The last link of a palletizing arm hangs on the forearm's tip, is kept level by a tie rod, and carries the drive that turns the tool. Datum: the pivot axis at the arm's centre plane; x forward, y across, z up.

- Pivot: a 25 mm shaft in a forearm tip 84 wide. Tapered bearings 25 × 47 × 15 start at y ±58; each has a cap with four M5 on a 60 circle.
- Reducer, hanging: axis x 125, seat z −35, spigot 120 × 17, sixteen M6 on 133.
- Motor above it: seat z 13, spigot 50, four M5 on 70.
- Tie rod at y −132, on a 24 mm pin at x 120, z 160. The pin's flange seats at y −55. Pull: 2850 N, backward and down at 35°.
- Tool load: 490 N down, 300 N sideways.
- Places for an M14 air union, an M16 socket and a harness clamp, which two M4 screws 20 mm apart hold.
- Every kilogram here loads the waist, shoulder and elbow drives. 300 a year.

Weight counts at the arm's end, and the shape joins four machined interfaces, so I sand cast it in A356 and heat-treat it to T6. The quench can warp the casting, so its seats are machined afterwards. Even in T6 that alloy is softer than the screws, so the reducer's M6 threads are 21 mm deep.

Two lugs, 31 mm wide and 71 across, leave 12 mm of wall round the 47 mm bearing seats and 6 mm of air beside the forearm. Each lug is bored in line with the other. A 21 mm roof over the reducer's grease room holds the motor's spigot and screws; its bore goes right through, so that the motor can drive the reducer.

The rod pulls well outside the body. An open triangular horn, 26 mm thick along the cheek and 22 round the nose, rises to the pin. A stepped boss carries the pin out to y −112, which leaves 20 mm of overhang to the rod's centre. I estimate 73 MPa at the horn's worst corner. As cast, the alloy yields at about 83, which would leave a factor of only 1.14. That is why I chose T6, which yields at about 165 and brings 2.3; the horn is still to be tested. An 8 mm ear on the other side takes the air union, the socket and the harness clamp.

CAD program (CadQuery, mm):

```python
"""Wrist body: sand cast in A356, and heat-treated to T6 before its seats are machined."""

import math
import cadquery as cq

X, Y, Z = cq.Vector(1, 0, 0), cq.Vector(0, 1, 0), cq.Vector(0, 0, 1)


def facing(out, x=0, y=0, z=0):
    """The plane through a point whose normal is out."""
    return cq.Plane((x, y, z), X, out)


def polar(radius, angle):
    return radius * math.cos(math.radians(angle)), radius * math.sin(math.radians(angle))


def ring(pcd, count, start=0):
    return [polar(pcd / 2, start + 360 * k / count) for k in range(count)]


PITCH = {5: 0.8, 6: 1}
CLEAR = {4: 4.5}
EDGE, CAST_EDGE = 0.5, 1.5  # the break of a cut edge that a hand meets, and the chamfer or round of a cast one

WRIST_X = 125
FRONT_PIN = (120, 160)
DRAFT = 1  # of the castings

# cycloidal reducer RV-20E
RV_SPIGOT_D, RV_SPIGOT_L = 120, 17
RV_CASE_HOLES, RV_CASE_SCREW = ring(133, 16), 6
# AC servo motor 60 mm
MOTOR_SPIGOT_D, MOTOR_PCD, MOTOR_SCREW = 50, 70, 5

PIN_D = 24
PIN_RECESS_D = 47
PIN_RECESS = 8
PIN_PCD = 34
TAPER_D = 47
CAP_PCD = 60
PLUG_D, PLUG_PITCH, PLUG_L = 10, 1, 8  # grease plug M10x1
ZERO_PIN = 6  # of the gauge that zeroes the tool's axis; its hole is reamed
CLAMP_HOLES = [(-10, 0), (10, 0)]  # in the harness clamp that the ear carries

AIR_D = 14
NOSE_D = 36
TUB_R, TUB_Z, TUB_TOP, TUB_REAR, TUB_ROOM_D, TUB_ROOF = 75, -35, 3, 42, 108, -8
LUG_D, LUG_IN, LUG_OUT, CHEEK_TOP, HORN_T, HORN_NOSE_T = 71, 48, 79, 13, 26, 22
HORN_EDGES = (((0, 35), (52, 86), (94, 156)), ((149, 160), (169, 45), (191, 2)))
HORN_WINDOW = ((118, 134), (38, CHEEK_TOP), (163, CHEEK_TOP))
HORN_BOSSES = ((62, -85), (48, -93), (NOSE_D, -112))  # diameter and near face of each step
HORN_FAR, HORN_END, J4_MOTOR_Z, J4_BOSS = -47, -22, 13, (96, 66)
EAR, EAR_T, TOOL_AIR_AT, TOOL_SOCKET_AT, TOOL_SOCKET_D = (50, 146, 60, 124), 8, (130, 106), (102, 94), 16
WRIST_CLAMP_AT = (59, 104)
J4_ZERO = cq.Vector(*polar(1, 56.25), 0)  # wrist and flange each have a hole that way, for a gauge with two pins
J4_SEAT = facing(-Z, WRIST_X, 0, TUB_Z)
J4_MOTOR = cq.Plane((WRIST_X, 0, J4_MOTOR_Z), Y, Z)
NEAR_LUG = facing(-Y, y=-LUG_OUT)
FAR_LUG = facing(Y, y=LUG_OUT)
PIN_SEAT = facing(Y, FRONT_PIN[0], HORN_FAR, FRONT_PIN[1])


def turn(points, plane):
    """A round piece about the plane's normal, from (diameter, height) points."""
    return (
        cq.Workplane(cq.Plane(plane.origin, plane.xDir, -plane.yDir))
        .polyline([(d / 2, z) for d, z in points])
        .close()
        .revolve(360, (0, 0, 0), (0, 1, 0))
    )


def panel(plane, x0, x1, y0, y1, radius):
    """A rectangle on a plane, with round corners."""
    sketch = (
        cq.Sketch()
        .push([((x0 + x1) / 2, (y0 + y1) / 2)])
        .rect(x1 - x0, y1 - y0)
        .reset()
        .vertices()
        .fillet(radius)
    )
    return cq.Workplane(plane).placeSketch(sketch)


def holes(face, at, d, depth, pitch=0, edge=0):
    """Cutters of holes sunk into a face. With a pitch they are tapped to depth and drilled three pitches deeper; edge breaks their mouths.
    Threads are plain, at their major diameter."""
    core, floor = d - pitch, -depth - 3 * pitch
    below = [(core, -depth), (core, floor)] if pitch else []
    mouth = [(d + 2 * edge + 0.4, 0.2), (d, -edge)] if edge else [(d, 0.2)]
    points = [(0, 0.2), *mouth, (d, -depth), *below, (0, floor - 0.3 * core)]
    cutter = turn(points, cq.Plane.XY()).val()
    return cq.Workplane(face).pushPoints(at).eachpoint(cutter, True).vals()


def tapped(face, at, size, depth):
    return holes(face, at, size, depth, PITCH[size])


def bore(face, steps, lead=1):
    """The cutter of a stepped seat sunk into a face: (diameter, depth) of each step, widest first, and its lead-in chamfer."""
    points, top = [(0, 0.5), (steps[0][0] + 2 * lead + 1, 0.5)], -lead
    for d, depth in steps:
        points += [(d, top), (d, -depth)]
        top = -depth
    return turn([*points, (0, top)], face)


def tub_plan(plane, inset=0):
    """Straight cheeks that run into the round nose."""
    r = TUB_R - inset
    return (
        cq.Workplane(plane)
        .moveTo(WRIST_X, r)
        .lineTo(-inset, r)
        .lineTo(-inset, -r)
        .lineTo(WRIST_X, -r)
        .threePointArc((WRIST_X + r, 0), (WRIST_X, r))
        .close()
    )


def make_horn():
    """An open triangle that follows the near cheek round the nose."""
    side = facing(-Y, y=HORN_END)
    rear, front = HORN_EDGES
    window = (
        cq.Sketch()
        .polygon([*HORN_WINDOW, HORN_WINDOW[0]])
        .vertices("<Y")
        .fillet(14)
        .reset()
        .vertices(">Y")
        .fillet(7)
    )
    room = tub_plan(cq.Plane.XY(), HORN_NOSE_T).extrude(2 * FRONT_PIN[1]).intersect(
        cq.Workplane(origin=(0, HORN_T - TUB_R, 0)).box(600, 200, 2 * FRONT_PIN[1], centered=(True, False, False))
    )
    horn = (
        cq.Workplane(side)
        .moveTo(*rear[0])
        .threePointArc(rear[1], rear[2])
        .lineTo(*front[0])
        .threePointArc(front[1], front[2])
        .lineTo(front[2][0], 0)
        .lineTo(0, 0)
        .close()
        .extrude(2 * TUB_R)
        .cut(cq.Workplane(side).placeSketch(window).extrude(2 * TUB_R))
        .intersect(tub_plan(cq.Plane.XY()).extrude(2 * FRONT_PIN[1]))
        .cut(room)
    )
    # the round runs on along the whole outer edge of the window
    horn = horn.edges(cq.selectors.NearestToPointSelector((95, -TUB_R, CHEEK_TOP))).fillet(CAST_EDGE)

    points, last = [(0, 0), (HORN_BOSSES[0][0] - 2 * CAST_EDGE, 0)], -CAST_EDGE
    for d, y in HORN_BOSSES:
        points += [(d, last), (d, y - HORN_FAR + 1.5), (d - 3, y - HORN_FAR)]
        last = y - HORN_FAR
    return horn.union(turn([*points, (0, last)], PIN_SEAT))


def wrist_boss(plan, top):
    return plan.extrude(top, taper=3).faces(">Z").edges().chamfer(CAST_EDGE)


def wrist_body():
    """The mould parts at the pivot's height. A core forms the horn, whose window and boss can't be drawn upward."""
    cheek = cq.Workplane().moveTo((TUB_REAR + 30) / 2, (LUG_IN + 1 + TUB_R) / 2).rect(TUB_REAR + 30, TUB_R - LUG_IN - 1)
    body = (
        tub_plan(facing(-Z))
        .extrude(-TUB_Z, taper=DRAFT)
        .union(tub_plan(cq.Plane.XY()).extrude(TUB_TOP))
        .union(make_horn())
        .union(wrist_boss(cheek, CHEEK_TOP))
    )
    for way in (Z, -Z):
        body = body.cut(panel(facing(way), -TUB_R, TUB_REAR, -LUG_IN - 1, LUG_IN + 1, 6).extrude(1 - TUB_Z, taper=-DRAFT))
    body = body.faces("<Z").edges().filter(lambda edge: edge.Center().x > 1).chamfer(CAST_EDGE)
    for way in (Y, -Y):
        lug = [(0, LUG_IN), (LUG_D, LUG_IN), (LUG_D + 1, LUG_OUT - 2), (LUG_D - 2, LUG_OUT), (0, LUG_OUT)]
        body = body.union(turn(lug, facing(way)))
    x, y = J4_BOSS[0] / 2 + 1, J4_BOSS[1] / 2 + 1
    body = body.union(wrist_boss(panel(facing(Z, WRIST_X), -x, x, -y, y, 9), J4_MOTOR_Z))
    body = body.union(panel(facing(Z, z=TUB_TOP - EAR_T), *EAR, 10).extrude(EAR_T))
    roof = TUB_Z - TUB_ROOF
    room = [(0, 1), (TUB_ROOM_D + 4, 1), (TUB_ROOM_D + 2, roof + 3), (TUB_ROOM_D - 4, roof), (0, roof)]
    return body.cut(turn(room, J4_SEAT))


def make_wrist_body():
    wrist = wrist_body().cut(cq.Workplane(facing(-Z, z=TUB_Z)).rect(600, 600).extrude(10))

    for seat in (
        bore(J4_SEAT, [(RV_SPIGOT_D, RV_SPIGOT_L + 2)]),
        bore(J4_MOTOR, [(MOTOR_SPIGOT_D, J4_MOTOR_Z - TUB_ROOF)], 0.5),
        bore(NEAR_LUG, [(TAPER_D, LUG_OUT)], 0.5),
        bore(FAR_LUG, [(TAPER_D, LUG_OUT)], 0.5),
        bore(PIN_SEAT, [(PIN_RECESS_D, PIN_RECESS), (PIN_D, HORN_FAR - HORN_BOSSES[2][1])], 0.5),
    ):
        wrist = wrist.cut(seat)

    fillers = [(0, 39), (0, -39)]
    ear_top = facing(Z, z=TUB_TOP)
    clamp = cq.Plane((*WRIST_CLAMP_AT, TUB_TOP - EAR_T), Y, -Z)
    zero = cq.Plane(J4_SEAT.origin + J4_ZERO * TUB_R + Z * 20, Z, J4_ZERO)
    cutters = [
        *tapped(J4_SEAT, RV_CASE_HOLES, RV_CASE_SCREW, 21),
        *tapped(J4_MOTOR, ring(MOTOR_PCD, 4, 45), MOTOR_SCREW, 14),
        *tapped(NEAR_LUG, ring(CAP_PCD, 4), 5, 11),
        *tapped(FAR_LUG, ring(CAP_PCD, 4), 5, 11),
        *holes(NEAR_LUG, ring(CAP_PCD, 2), 4.2, LUG_OUT - LUG_IN + 2),
        *holes(FAR_LUG, ring(CAP_PCD, 2), 4.2, LUG_OUT - LUG_IN + 2),
        *tapped(facing(Y, FRONT_PIN[0], HORN_FAR - PIN_RECESS, FRONT_PIN[1]), ring(PIN_PCD, 3, 90), 5, 10),
        # grease ways, with the thread for their plugs
        *holes(J4_MOTOR, fillers, 6, J4_MOTOR_Z - TUB_ROOF + 1),
        *holes(J4_MOTOR, fillers, PLUG_D, PLUG_L + 2, PLUG_PITCH),
        *holes(ear_top, [TOOL_AIR_AT], AIR_D, EAR_T, 1),
        *holes(ear_top, [TOOL_SOCKET_AT], TOOL_SOCKET_D, EAR_T, 1.5),
        *holes(clamp, CLAMP_HOLES, CLEAR[4], EAR_T + 1),
        *holes(zero, [(0, 0)], ZERO_PIN, 10, edge=2 * EDGE),
    ]
    return wrist.cut(cq.Workplane().newObject(cutters))


result = make_wrist_body()
```
